A red light strip runs across the nose of our cleaning robot, and this is the holder for its left half; 200 a year. The nose panel is 4 mm thick, 420 mm in outside radius, and leans back 3 degrees. Its slot is 15.6 high and runs from the middle plane to x -263.5, with 4.5 mm corners. The holder is fixed from behind. It carries a curved lens 12 high, between radii 416 and 421, from x -2.3 to -258, which must come off from the front; its 2.9 mm tapping screws sit 10 and 272 mm along the arc. Behind the lens lies an LED strip 8 high and 2 thick, from x -19 to -238, with a lead of 3 mm. Splashes reach the front.

It is a long curved trough with steps in depth, so I print it in PA12 and need no tool. A body 14.8 high fills the slot with 0.4 mm above and below, and ends 3.5 mm short of the slot's end. Behind the panel a flange 29 high gives a glued edge of about 7 mm on both sides. Both are sheared by 3 degrees, so they follow the leaning panel while the trough itself stays level.

The lens lies in a groove 12.4 high and 4 mm deep, so it stands 1 mm proud. A narrower channel, 8.4 high, goes 3 mm deeper for the LED strip and leaves 1 mm before the lens, for silicone. It stops short of both screws, which bite about 8 mm into solid material through 2.3 mm holes. A 5 mm hole, 60 mm along the arc, lets the lead out at the back.

The printed holder alone wouldn't keep splashes out: they pass the lens by its 0.2 mm gaps, and would wet the LED strip and run on through the 1 mm round the lead, and the flange ends at x -263, which leaves the slot open by 0.5 mm at its end and 0.2 mm at the middle plane. So I bury the strip and its solder joints in clear neutral-cure silicone, struck off level with the groove's floor: it fills the 1 mm before the lens, where water would otherwise stand, and cures before the lens goes on, so that the lens still comes off. A failed strip has to be cut out of it. Once both halves are glued in, a 3 mm bead of the same silicone closes the lead's hole and, over the flange's full height, both slits from behind.

The model, in CadQuery:

```python
"""Lamp holder left."""

from math import cos, radians, sin, sqrt, tan
import cadquery as cq

WALL = 4
NOSE_LEAN = 3
NOSE_R = 420
LAMP_W = 526
LAMP_H = 15
LENS_H = 12
LAMP_SCREWS = (10, 272)
BOND = 0.1  # glue line


def bar(d, length, place):
    return cq.Workplane(place).circle(d / 2).extrude(length)


def arc_band(inner, outer, x0, x1):
    def at(r, x):
        return (x, -sqrt(r**2 - x**2))

    middle = (x0 + x1) / 2
    return (
        cq.Workplane("XY")
        .moveTo(*at(outer, x0))
        .threePointArc(at(outer, middle), at(outer, x1))
        .lineTo(*at(inner, x1))
        .threePointArc(at(inner, middle), at(inner, x0))
        .close()
    )


def leaning_band(inner, outer, x0, x1, high):
    """An arc band extruded along the lean, halfway up at z = 0."""
    lean = cq.Vector(0, tan(radians(NOSE_LEAN)), 1)
    wire = arc_band(inner, outer, x0, x1).val().translate(lean * (-high / 2))
    face = cq.Face.makeFromWires(wire)
    return cq.Workplane(obj=cq.Solid.extrudeLinear(face, lean * high))


def round_nose(s, r, base=NOSE_R):
    """A place on an upright arc of radius r, s along the plan; z points out."""
    a = s / base
    return cq.Plane(
        origin=(r * sin(a), -r * cos(a), 0),
        xDir=(cos(a), sin(a), 0),
        normal=(sin(a), -cos(a), 0),
    )


holder = leaning_band(NOSE_R - 14, NOSE_R, 0.2, LAMP_W / 2 - 3, LAMP_H - 0.2).union(
    leaning_band(NOSE_R - 7.5, NOSE_R - WALL - BOND, 0.2, LAMP_W / 2, LAMP_H + 14)
)
holder = holder.cut(
    arc_band(NOSE_R - 4, NOSE_R + 5, 2, LAMP_W / 2 - 4.7).extrude(LENS_H / 2 + 0.2, both=True)
)
# filled with clear silicone over the LED strip
holder = holder.cut(arc_band(NOSE_R - 7, NOSE_R, 18, LAMP_W / 2 - 24).extrude(4.2, both=True))
for s in LAMP_SCREWS:
    holder = holder.cut(bar(2.3, 12, round_nose(s, NOSE_R - 15)))
holder = holder.cut(bar(5, 10, round_nose(60, NOSE_R - 15)))  # the lead's way, sealed from behind

result = holder.mirror("YZ")
```
